End plate of a two-slot graphics card: it fixes the card to the case, frames its sockets and lets warm air out.

Datum: L from the case's screw shelf, H from the board's face, D inward from the outer face.
- Case: screws (6-32 or M3) at H −2.84 and 17.48, 5.1 mm outside the face; slits for 10.2 mm tongues centred at H 6.4 and 26.7, tips at L 120. Motherboard at L 108.2 behind the plate.
- Board: M2.5 screws from behind at L 9.0 and 97.3, D 7.5.
- Socket shells, from H 0.8: DisplayPort 16.9 x 5.6 at L 23.2, HDMI 14.8 x 5.4 at L 44, DVI 24 x 8 at L 74.5, with 2.84 mm jack posts 16.2 to each side at H 4.8.
- Power plugging lifts the plate off the shelf with 33 N. Plug forces of 45 N are shared with the motherboard's socket.
- 200,000 a year.

A flat plate with a few bends, in this number, suits a progressive die: 0.8 mm DC01, nickel plated afterwards so the cut edges are covered too.

The tab bends outward over the shelf, with open slots 4.4 mm wide that pass either screw. The 33 N lift acts 5.1 mm from the face: 33 × 5.1 / 4.2 = 40 MPa in the bend, well below yield.

Two lugs bend inward onto the board. One sheet is too thin for an M2.5 thread, so drawn collars double it to 1.6 mm. The lower lug ends 1.2 mm short of the motherboard. Reliefs beside the bends keep them from tearing.

The socket windows leave 0.25 mm round each shell. Above them, 60 hexagons of 5 mm open about 1,300 mm², with 1.4 mm webs, wider than the sheet is thick, so they pierce cleanly.

A folded rim stiffens the long upper edge. The tongue end stays soft, and a knock outside the case can bend it. The share of the 45 N that reaches the plate is still to be tested.

The model, in CadQuery:

```python
"""Bracket. From the brief's datum: x = L - 41.5, y = D - 86.5, z = H + 6.04."""

import cadquery as cq
from math import cos, radians, sin, sqrt

SHEET, BEND_R = 0.8, 0.8
BRACKET_X, BRACKET_Y, BRACKET_Z = -41.5, -86.5, 3.2  # the tab's seat, the outer face, the lower edge
BRACKET_L, SLOT_W, SLOT_PITCH = 120, 18.42, 20.32
TONGUE_W, TONGUE_L = 10.2, 7.3
TAB_L, TAB_STEP, TAB_SLOT, TAB_SCREW = 11.4, 2.5, 4.4, 5.1  # slots for 6-32 or M3 case screws
RIM_X, RIM_W = (-35.5, 56), 3.8
VENT, VENT_PITCH, VENT_X, VENT_Z, VENT_ROWS, VENT_COLUMNS = 5, 6.4, 61.5, 19.2, 4, 15
BEND = BEND_R + SHEET
BRACKET_TOP = BRACKET_Z + SLOT_PITCH + SLOT_W
TIP_X = BRACKET_X + BRACKET_L
SHOULDER = (SLOT_W - TONGUE_W) / 2
TAPER_X = TIP_X - TONGUE_L - SHOULDER
LUG_X, LUG_Y, LUG_END = (-32.5, 55.8), -79, -75.5
LUG_SPANS = (-35.5, -29.5), (52.5, 65.5)  # the lower lug ends 1.2 short of the motherboard
LUG_THREAD, COLLAR_H, RELIEF = 2.5, 0.8, 1
VENTS = [(VENT_X - VENT_PITCH * (i + j % 2 / 2), VENT_Z + j * VENT_PITCH * sqrt(3) / 2) for j in range(VENT_ROWS) for i in range(VENT_COLUMNS)]
FACE_Z = BRACKET_Z + 2.84
DP_X = -18.3
HDMI_X = 2.5
DVI_X = 33
DVI_H = 9.6
JACK_PITCH = 32.4
SHELL_T = 0.4
PORT_PLAY = 0.25
PORT_Z = 1.2  # the mouths stand so high above the board, with their shells inside the window
DP_MOUTH = (-8.05, 1.3), (-6.75, 0), (8.05, 0), (8.05, 4.76), (-8.05, 4.76)  # DisplayPort
HDMI_MOUTH = (-7, 1.5), (-5.3, 0), (5.3, 0), (7, 1.5), (7, 4.55), (-7, 4.55)  # HDMI type A
DVI_MOUTH = (-11.6, 2), (-10.8, 0), (10.8, 0), (11.6, 2), (11.6, 7.2), (-11.6, 7.2)  # DVI-D

JACKS = [(DVI_X + way * JACK_PITCH / 2, FACE_Z + DVI_H / 2) for way in (-1, 1)]
PORTS = (DP_X, DP_MOUTH), (HDMI_X, HDMI_MOUTH), (DVI_X, DVI_MOUTH)


def mouth_outline(x, mouth, grow):
    """A display socket's mouth, grown all round, on the plate's outer face; the board's face is at FACE_Z."""
    return (
        cq.Workplane("XZ", origin=(x, BRACKET_Y, FACE_Z))
        .polyline([(u, v + PORT_Z) for u, v in mouth])
        .close()
        .offset2D(grow, "arc")
    )


def bracket_plate():
    """The flat face of the bracket in x and z, up to the starts of its bends."""
    root, lug, notch = BRACKET_X + BEND_R, FACE_Z + BEND, BRACKET_Z + SHOULDER
    (a, b), (c, d) = LUG_SPANS
    first, second = ([(start - RELIEF, lug + SHEET), (start, lug + SHEET), (start, lug), (end, lug), (end, lug + SHEET), (end + RELIEF, lug + SHEET)] for start, end in LUG_SPANS)
    edge = [(root, 0), (a - RELIEF - BRACKET_Z, 0), (a - RELIEF, BRACKET_Z), *first, (b + RELIEF, BRACKET_Z), (c - RELIEF, BRACKET_Z), *second,
            (d + RELIEF, notch), (TIP_X, notch), (TIP_X, notch + TONGUE_W), (TIP_X - TONGUE_L, notch + TONGUE_W),
            (TAPER_X, BRACKET_Z + SLOT_W), (TAPER_X, BRACKET_Z + SLOT_PITCH), (TIP_X - TONGUE_L, notch + SLOT_PITCH), (TIP_X, notch + SLOT_PITCH), (TIP_X, BRACKET_TOP - SHOULDER),
            (TIP_X - TONGUE_L, BRACKET_TOP - SHOULDER), (TAPER_X, BRACKET_TOP), (RIM_X[1] + RELIEF, BRACKET_TOP), (RIM_X[1] + RELIEF, BRACKET_TOP - TAB_STEP), (RIM_X[1], BRACKET_TOP - TAB_STEP),
            (RIM_X[1], BRACKET_TOP - BEND), (RIM_X[0], BRACKET_TOP - BEND), (RIM_X[0], BRACKET_TOP - TAB_STEP), (root, BRACKET_TOP - TAB_STEP)]
    face = cq.Workplane("XZ", origin=(0, BRACKET_Y, 0))
    plate = face.polyline(edge).close().extrude(-SHEET).edges("|Y and >X").fillet(1.5)
    corners = [radians(30 + 60 * i) for i in range(7)]
    hexagon = [(VENT / sqrt(3) * cos(t), VENT / sqrt(3) * sin(t)) for t in corners]
    vents = cq.Sketch().push(VENTS).polygon(hexagon)
    plate = plate.cut(face.placeSketch(vents).extrude(-SHEET))
    for x, mouth in PORTS:
        plate = plate.cut(mouth_outline(x, mouth, SHELL_T + PORT_PLAY).extrude(-SHEET))
    return plate.cut(face.pushPoints(JACKS).circle(1.55).extrude(-SHEET))


def bracket_tab():
    """The tab that is screwed to the case, in its distance from the outer face and z."""
    seat = cq.Workplane(cq.Plane((BRACKET_X, BRACKET_Y, 0), (0, -1, 0), (-1, 0, 0)))
    tab = (
        seat.polyline([(BEND_R, 0), (TAB_L - SHEET, 0), (TAB_L - SHEET, BRACKET_TOP - TAB_STEP), (BEND_R, BRACKET_TOP - TAB_STEP)])
        .close()
        .extrude(SHEET)
        .edges("|X and <Y")
        .fillet(1.5)
    )
    slots = (
        seat.moveTo(TAB_SCREW, BRACKET_Z - 5)
        .slot2D(10 + TAB_SLOT, TAB_SLOT, -90)
        .moveTo(TAB_SCREW + 5, BRACKET_Z + SLOT_PITCH)
        .slot2D(10 + TAB_SLOT, TAB_SLOT)
        .extrude(SHEET)
    )
    return tab.cut(slots)


def bracket_lugs():
    """The two lugs on the board, in x and y."""
    root = BRACKET_Y + BEND
    (a, b), (c, d) = LUG_SPANS
    return (
        cq.Workplane("XY", origin=(0, 0, FACE_Z))
        .polyline([(a, root), (b, root), (b, LUG_END), (a, LUG_END)])
        .close()
        .polyline([(c, root), (d, root), (d, root + 1), (d + root + 1 - LUG_END, LUG_END), (c, LUG_END)])
        .close()
        .extrude(SHEET)
        .edges("|Z and >Y")
        .fillet(1)
    )


def bend(plane, length):
    """A quarter turn of the sheet about the plane's origin."""
    k = sqrt(0.5)
    return (
        cq.Workplane(plane)
        .moveTo(BEND_R, 0)
        .lineTo(BEND, 0)
        .threePointArc((BEND * k, BEND * k), (0, BEND))
        .lineTo(0, BEND_R)
        .threePointArc((BEND_R * k, BEND_R * k), (BEND_R, 0))
        .close()
        .extrude(length)
    )


root = BRACKET_Y + BEND
bends = [(cq.Plane((BRACKET_X + BEND_R, BRACKET_Y - BEND_R, 0), (0, 1, 0), (0, 0, 1)), BRACKET_TOP - TAB_STEP),
         (cq.Plane((RIM_X[0], root, BRACKET_TOP - BEND), (0, 0, 1), (1, 0, 0)), RIM_X[1] - RIM_X[0]),
         *[(cq.Plane((a, root, FACE_Z + BEND), (0, -1, 0), (1, 0, 0)), b - a) for a, b in LUG_SPANS]]
rim = cq.Workplane("XY", origin=(RIM_X[0], root, BRACKET_TOP - SHEET)).box(RIM_X[1] - RIM_X[0], RIM_W - BEND, SHEET, centered=False)

bracket = bracket_plate()
for plane, length in bends:
    bracket = bracket.union(bend(plane, length))
bracket = bracket.union(bracket_tab()).union(bracket_lugs()).union(rim)

collars = cq.Workplane("XY", origin=(0, 0, FACE_Z)).pushPoints([(x, LUG_Y) for x in LUG_X])
bracket = bracket.union(collars.circle((LUG_THREAD + SHEET) / 2).extrude(SHEET + COLLAR_H))
bracket = bracket.cut(collars.circle(LUG_THREAD / 2).extrude(SHEET + COLLAR_H))

result = bracket
```
